A 120 W motor in a handheld tool is cooled by a fan on its own shaft, at up to 35,000 rpm. Distances run back from the rear face of the front ball bearing.
- Shaft: 7 mm across with two flats 6.2 mm apart, from 11.5 to 20 mm. The fan must not slip on it. From 20 mm on the shaft is 8 mm across, which leaves a shoulder.
- Spindle end: up to 8 mm across, fills the space from 0 to 11.5 mm and turns with the shaft.
- Bearing: its inner ring, 8 by 10.6 mm, must be kept from moving back. The outer ring stands still and must not be touched.
- Air comes from behind through a 27 mm hole in a plate at 20.5 mm. It leaves through vents in the housing, 3.5 mm long, centred at 17.5 mm.
- Free space: 13.5 mm across up to 8 mm, 37 mm across from 10 mm on.
- Flow: about 3 litres a second, an estimate to be tested.
- The fan is balanced with the armature. Make 5,000 a year.

Air has to enter at the middle from behind and leave at the rim, so this is a radial fan with its disc on the bearing's side. It is moulded in glass-filled nylon, which is light and stiff.

The disc is 35 mm across, leaving at least 1 mm to the nearest fixed part. At top speed its rim runs at π × 0.035 × 583 = 64 m/s. A free ring at that speed would see 1,360 × 64² = 5.6 MPa, which is low for this nylon.

Eleven straight radial blades, 6.4 mm high, face the plate's hole and end 1.1 mm short of the plate, which limits the air leaking back. They span the vents' position.

The hub's bore is 0.05 mm tight on the shaft, and its flats carry the torque. A sleeve reaches 11.5 mm forward over the spindle's end and holds the bearing's inner ring in place, while the hub's rear end rests on the shaft's shoulder. It is 10.4 mm across at its tip, so it stays clear of the outer ring and no separate spacer is needed.

The part in OpenSCAD (millimetres):

```openscad
// Fan. z = 0 is the disc's front face, 11.5 mm behind the bearing's rear face, and z runs back.

$fn = 96;

DRAFT = 0.6;
TALL = 30;
FAN_SEAT = 7;
FAN_FLATS = 6.2;
FRONT_X = 17;
FRONT_BEARING = [8, 16, 5];
PINCH = 0.05;
FAN_X = 33.5;
FAN_D = 35;
FAN_L = 8.5;
FAN_BLADES = 11;
eps = 0.01;

sleeve = FRONT_X + FRONT_BEARING[2] - FAN_X;

// A block that is length by width at z and leans in by taper degrees.
module block(length, width, z = 0, top = TALL, taper = 0) {
    lean = (top - z) * tan(taper);
    translate([0, 0, z])
        linear_extrude(top - z, scale = [1 - 2 * lean / length, 1 - 2 * lean / width])
            square([length, width], center = true);
}

// A round boss, peg or hole that is d across at z.
module post(d, z = 0, top = TALL, taper = 0) {
    translate([0, 0, z])
        cylinder(h = top - z, r1 = d / 2, r2 = d / 2 - (top - z) * tan(taper));
}

// The armature shaft's two flats, along z.
module fan_seat(grow) {
    intersection() {
        post(FAN_SEAT + grow, -eps, FAN_L + eps);
        block(FAN_FLATS + grow, TALL, -1);
    }
}

difference() {
    union() {
        cylinder(h = 1.5, d = FAN_D);
        post(10.4, 0, FAN_L, 1);
        for (i = [0 : FAN_BLADES - 1])
            rotate([0, 0, i * 360 / FAN_BLADES])
                translate([FAN_D / 2 - 4.7, 0, 0])
                    block(9, 1.3, 1.5 - eps, FAN_L - 0.6, 1);
        post(10.4, sleeve, eps, -DRAFT);
    }
    post(8.3, sleeve - eps, 0, DRAFT);
    fan_seat(-PINCH);
}
```
